The front of a machine's beam holds rails and a belt, which must be kept clear of dust and dropped screws. A carriage runs behind the cover and carries a tool head in front of it.

Datum: the carriage's front face, at the middle of the beam's length and height.
- The head's back plate runs 10 mm ahead of the datum. The arms that join it to the carriage pass 58 mm above and below the middle, over the whole travel.
- End plates: 10 mm thick, 432 to 442 mm from the middle, with fronts 5 mm ahead of the datum. They may be tapped. Beyond 26 mm above and below the middle their fronts fall back at 20 degrees.
- Two props, 46 mm wide, also 5 mm ahead, start 365 mm either side of the middle.
- No load but its own weight; it must not touch the carriage.
- One a machine, 200 machines a year.

Only 10 mm separates carriage and head, and the cover must pass between them without support for 730 mm. I use 2 mm sheet in 5052-H32, which folds well and can be anodised like the beam. It lies 5 mm ahead of the carriage and leaves 3 mm to the head.

A flat strip would be limp. So both long edges, 11 mm wide, are folded back by 20 degrees, along the end plates' slopes. This raises the section's stiffness about four times, from some 50 to 200 mm⁴. The folded edges still clear the carriage by 1.4 mm; a steeper fold would use that up.

The strip is 884 mm long, over both end plates, and about 75 mm wide, which leaves 20 mm to the arms. Four 3.4 mm holes, 437 mm from the middle and 15 mm off its line, take M3 screws into the end plates. It is a dust cover, not a rail to lean on.

CAD program (FreeCAD, mm):

```python
"""Beam cover. x runs along the beam, y up and z to the front; z = 0 is the cover's front face, 7 mm ahead of the datum on the carriage."""

import math
import FreeCAD as App
import Part
from FreeCAD import Vector

UP = Vector(0, 0, 1)
CLEAR = {3: 3.4, 4: 4.5, 5: 5.5, 6: 6.6, 8: 9}
COVER_T = 2
COVER_FOLD = 20
COVER_EDGE = 11
COVER_SCREWS = 15
END_T = 10
X_ENDS = (-432, 432)
X_FLAT = 27


def both(half, middle=0):
    return (middle - half, middle + half)


def grid(x, y, z):
    """Every point of these coordinates; each is a number or several."""
    xs, ys, zs = (v if isinstance(v, (tuple, list)) else (v,) for v in (x, y, z))
    return [Vector(a, b, c) for a in xs for b in ys for c in zs]


def drill(shape, points, way, d, depth):
    """Holes from points on a face that looks along way."""
    return shape.cut([Part.makeCylinder(d / 2, depth, p, way * -1) for p in points])


def folded(flat, edge, fold, t, width):
    """Bent sheet, inner radius t, centred on the YZ plane: the front face follows flat and edge, and the metal lies behind it."""
    x = -width / 2
    bend_y = flat - 2 * t * math.tan(fold / 2)

    def on_bend(r, angle):
        return Vector(x, bend_y + r * math.sin(angle), r * math.cos(angle) - 2 * t)

    outer = [on_bend(2 * t, a) for a in (0, fold / 2, fold)]
    inner = [on_bend(t, a) for a in (fold, fold / 2, 0)]
    front = Vector(x, edge[0], edge[1])
    back = front - Vector(0, t * math.sin(fold), t * math.cos(fold))
    upper = [*outer, front, back, *inner]
    lower = [Vector(p.x, -p.y, p.z) for p in reversed(upper)]

    edges = []
    for side, following in ((upper, lower), (lower, upper)):
        edges.append(Part.Arc(*side[:3]).toShape())
        edges += [Part.LineSegment(a, b).toShape() for a, b in zip(side[2:5], side[3:6])]
        edges.append(Part.Arc(*side[5:]).toShape())
        edges.append(Part.LineSegment(side[-1], following[0]).toShape())

    section = Part.Face(Part.Wire(edges))
    return section.extrude(Vector(width, 0, 0))


def cover(flat, length):
    fold = math.radians(COVER_FOLD)
    edge = (flat + COVER_EDGE * math.cos(fold), -COVER_EDGE * math.sin(fold))
    sheet = folded(flat, edge, fold, COVER_T, length)
    return drill(sheet, grid(both((length - END_T) / 2), both(COVER_SCREWS), 0), UP, CLEAR[3], COVER_T)


result = cover(X_FLAT, X_ENDS[1] - X_ENDS[0] + 2 * END_T)
Part.show(result)
```
